- Joins a robot's upper arm tube to its elbow, and houses the worm gear that turns the forearm with 205 Nm, 240 at peak.
- Datum: the wheel's axis and middle plane. Wheel: 91 mm over its tips, 22 mm face. One sealed bearing, 68 mm outside and 9 wide, starts 11.5 mm from the middle plane; a cover on the other side holds its twin.
- Worm axis: 54.5 mm from the wheel's axis, in the middle plane. Two 35 mm bearings, 11.75 wide, have inner faces 28 mm either side of centre. Opposite the motor, 49 mm from the wheel's axis, a cap on four M4 in a 31 mm square closes their bore.
- Gearmotor on the worm axis, inside the tube: 32 mm diameter, 14 mm pilot, four M3 on an 11 mm radius, face 49 mm from the wheel's axis.
- Tube: 60 × 40 outside, 54 × 34 inside, its wider side along the wheel's axis, centred on the worm axis, ending at that same plane.
- Forearm cheeks swing past the wheel, 45 mm apart. The forearm turns from folded back along the tube, on the side away from the worm, to 10° short of straight; its own tube passes 56 mm from the wheel's axis.
- Rain outside, grease inside. 40 a year.

Gear centres, bearing seats and the joint to the tube all have to agree, so I mill them from one block of 6061-T6. A casting makes no sense for forty.

The motor fills the middle of the tube, so the housing grips the tube with two prongs, one each side of it, 50 mm long and 9.9 mm thick. They leave 34 mm between them for the 32 mm motor. At the peak their roots bend at 240,000 / (2 × 9.88 × 33.8² / 6) = 64 MPa, which is comfortable. Each takes two M6 screws through the tube's wall. Behind them the block is the tube's full 60 mm wide, so the whole root is backed.

Around the wheel it narrows to 44 mm, cover included, to pass between the cheeks. The gear chamber is 92 mm, half a millimetre clear all round. The worm's bore is open at the far end, so the worm can be screwed in after the wheel. The outside is anodised.

CAD program (build123d, mm):

```python
"""Elbow housing."""

from math import cos, radians, sin, tan
from build123d import *

GEARBOX_HALF = 22
COVER_T = 3
LEAD_IN = 0.5
RIM_PLAY = 0.5
LARGE = dict(journal=15, bore=32, width=9, cap_screw=14, motor=32, shaft=8, shaft_l=22, pin=3, pin_at=11.5, pilot=14, screw=3, screw_r=11, wall=5, recess=4)
ELBOW_SET = LARGE | dict(module=2.5, teeth=34, centres=54.5, rim=91, face=22, thread=20, hub=40, seat=68, inside=11.5, sunk=1.5, mouth=52, collar=28, motor_at=-49, end=49, cap=20,
                         bore=35, width=11.75, cap_screw=15.5, recess=4.25, thrust="30202", output="16008", cover_screws=[(35.5, -35.5), (35.5, 35.5), (-35.5, 35.5)])
UPPER_TUBE = (60, 40, 3, 5)
PLUG_L, PLUG_SCREWS = 50, (-61, -87)
PITCH = {2: 0.4, 2.5: 0.45, 3: 0.5, 4: 0.7, 5: 0.8, 6: 1, 8: 1.25, 10: 1.5}
CLEAR = {2: 2.4, 2.5: 2.9, 3: 3.4, 4: 4.5, 5: 5.5, 6: 6.6, 8: 9}
TIGHT = 0.02
TUBE_PLAY = 0.12  # a side; each batch of tube is measured, and what goes into it is finished to suit by the cutter's offset
PX = (1, 0, 0)
NY = (0, -1, 0)
PZ = (0, 0, 1)
NZ = (0, 0, -1)
CUT = Mode.SUBTRACT


def polar(r, angle, about=(0, 0)):
    return about[0] + r * cos(radians(angle)), about[1] + r * sin(radians(angle))


def circle_of(r, count, start=0):
    return [polar(r, start + 360 * k / count) for k in range(count)]


def square_of(half):
    return [(x, y) for x in (-half, half) for y in (-half, half)]


def level(spots, z, about=(0, 0)):
    return [(about[0] + x, about[1] + y, z) for x, y in spots]


def facing(point, out):
    return Plane(origin=point, z_dir=out).location


def point(frame, x=0, y=0, z=0):
    return [round(v, 4) for v in (frame * Pos(x, y, z)).position]


def way(frame, along=PZ):
    return [round(v, 6) for v in (frame * Pos(*along)).position - frame.position]


def worm_axis(size):
    return Plane(origin=(0, size["centres"], 0), x_dir=NY, z_dir=PX).location


def outline(corners):
    """A polygon through (x, y) or (x, y, corner radius)."""
    spots, stops = [Vector(c[0], c[1]) for c in corners], []
    for k, corner in enumerate(corners):
        here, r = spots[k], corner[2] if len(corner) > 2 else 0
        back, on = (spots[k - 1] - here).normalized(), (spots[(k + 1) % len(spots)] - here).normalized()
        half = radians(back.get_angle(on)) / 2
        stops.append([here + back * r / tan(half), here + (back + on).normalized() * (r / sin(half) - r), here + on * r / tan(half)] if r else [here])
    return closed(stops)


def closed(stops):
    with BuildSketch() as sketch:
        with BuildLine():
            for here, following in zip(stops, stops[1:] + stops[:1]):
                if len(here) == 3:
                    ThreePointArc(*here)
                if (Vector(here[-1]) - Vector(following[0])).length > 1e-5:
                    Line(here[-1], following[0])
        make_face()
    return sketch.sketch


def rect(x0, x1, y0, y1, r=0):
    return outline([(x0, y0, r), (x1, y0, r), (x1, y1, r), (x0, y1, r)])


def centred(x, y, r=0):
    return rect(-x, x, -y, y, r)


def slab(sketches, z0, z1, mode=Mode.ADD, on=Location()):
    on = on.location if isinstance(on, Plane) else on
    faces = [f for s in (sketches if isinstance(sketches, list) else [sketches]) for f in (on * Pos(0, 0, z0) * s).faces()]
    extrude(faces, amount=z1 - z0, dir=Plane(on).z_dir, mode=mode)


def turned(profile, mode=Mode.ADD, on=Location()):
    """A revolve of (radius, z) about Z of one frame or of several."""
    with BuildPart(mode=Mode.PRIVATE) as round_body:
        revolve((Plane.XZ * outline(profile)).faces(), Axis.Z)
    add([frame * round_body.part for frame in (on if isinstance(on, list) else [on])], mode=mode)


def steps(z0, *stages, ends=(0, 0)):
    """One side of a turned profile from (diameter, z where it ends); ends: the chamfers, negative in a bore."""
    profile = []
    for d, z in stages:
        profile += [(d / 2, profile[-1][1] if profile else z0), (d / 2, z)]
    (r0, _), (r1, z1), (a, b) = profile[0], profile[-1], ends
    return ([(r0 - a, z0), (r0, z0 + abs(a))] if a else profile[:1]) + profile[1:-1] + ([(r1, z1 - abs(b)), (r1 - b, z1)] if b else profile[-1:])


def shaft(z0, *stages, ends=(0, 0), mode=Mode.ADD, on=Location()):
    turned([(0, z0), *steps(z0, *stages, ends=ends), (0, stages[-1][1])], mode, on)


def bore(z0, *stages, ends=(0, 0), on=Location()):
    shaft(z0, *stages, ends=(-ends[0], -ends[1]), mode=CUT, on=on)


def drill(points, out, d, depth):
    bore(-depth, (d, 0), on=[facing(p, out) for p in points])


def tap(points, out, d, depth):
    """A blind thread, with its drilled hole three pitches deeper."""
    core, floor = (d - PITCH[d]) / 2, depth + 3 * PITCH[d]
    turned([(0, 0), (d / 2, 0), (d / 2, -depth), (core, -depth), (core, -floor), (0, -floor - 0.6 * core)], CUT, [facing(p, out) for p in points])


def motor_seat(size, face, end, on=Location()):
    """Along Z: the wall that takes the gearmotor at face, room for its screws, and the bearings' bore out to end."""
    wall = face + size["wall"]
    bore(face, (size["pilot"], wall), (size["bore"] - 3, wall + size["recess"]), (size["bore"], end), ends=(0, LEAD_IN), on=on)
    drill([point(on, *p) for p in level(circle_of(size["screw_r"], 4, 45), face)], way(on, NZ), CLEAR[size["screw"]], size["wall"])


def gear_room(size):
    return size["rim"] + 2 * RIM_PLAY


BEARING_FACE = GEARBOX_HALF - COVER_T  # the cover's joint, from the middle plane


def seat_end(size):
    """Where a wheel's bearing ends: it is sunk past BEARING_FACE, into wall or cover."""
    return BEARING_FACE + size.get("sunk", 0)


def gear_case(size, shape, cover):
    slab(shape, -GEARBOX_HALF, GEARBOX_HALF)
    slab(cover, -2 * GEARBOX_HALF, -BEARING_FACE, CUT)
    bore(-GEARBOX_HALF, (gear_room(size), size["inside"]))
    bore(size["inside"], (size["seat"] - TIGHT, seat_end(size)), (size["mouth"], GEARBOX_HALF), ends=(LEAD_IN, 0))
    tap(level(size["cover_screws"], -BEARING_FACE), NZ, 3, 8)
    tap([point(worm_axis(size), *p) for p in level(square_of(size["cap_screw"]), size["end"])], PX, 4, 9)


PLUG_HALF = (UPPER_TUBE[1] / 2 - UPPER_TUBE[2] - TUBE_PLAY, UPPER_TUBE[0] / 2 - UPPER_TUBE[2] - TUBE_PLAY)
ELBOW_HALF, TUBE_Y = ELBOW_SET["end"], ELBOW_SET["centres"]
TUBE_YS = (TUBE_Y - UPPER_TUBE[1] / 2, TUBE_Y + UPPER_TUBE[1] / 2)
ELBOW_NOSE = [(-ELBOW_HALF, -ELBOW_HALF, 48), (ELBOW_HALF, -ELBOW_HALF, 35)]

axis, room = worm_axis(ELBOW_SET), ELBOW_HALF + 0.3
with BuildPart() as housing:
    slab(outline([(-ELBOW_HALF, TUBE_YS[0]), (-22, TUBE_YS[0], 6), (-22, TUBE_YS[1], 6), (-ELBOW_HALF, TUBE_YS[1])]), -UPPER_TUBE[0] / 2, UPPER_TUBE[0] / 2)  # as wide as the tube, it backs the prongs' whole root
    gear_case(ELBOW_SET, outline([*ELBOW_NOSE, (ELBOW_HALF, TUBE_YS[1], 1), (-ELBOW_HALF, TUBE_YS[1])]), centred(room, room, 35.3) + rect(-60, 60, -60, TUBE_YS[0]))
    motor_seat(ELBOW_SET, -ELBOW_HALF, ELBOW_HALF, axis)
    slab(centred(*PLUG_HALF, 2.5) - centred(20, 17), -ELBOW_HALF - PLUG_L, -ELBOW_HALF, on=axis)  # two prongs go into the tube, one each side of the motor
    for k in (-1, 1):
        drill([(x, TUBE_Y, k * PLUG_HALF[1]) for x in PLUG_SCREWS], (0, 0, k), 6, 10)

result = housing.part
```
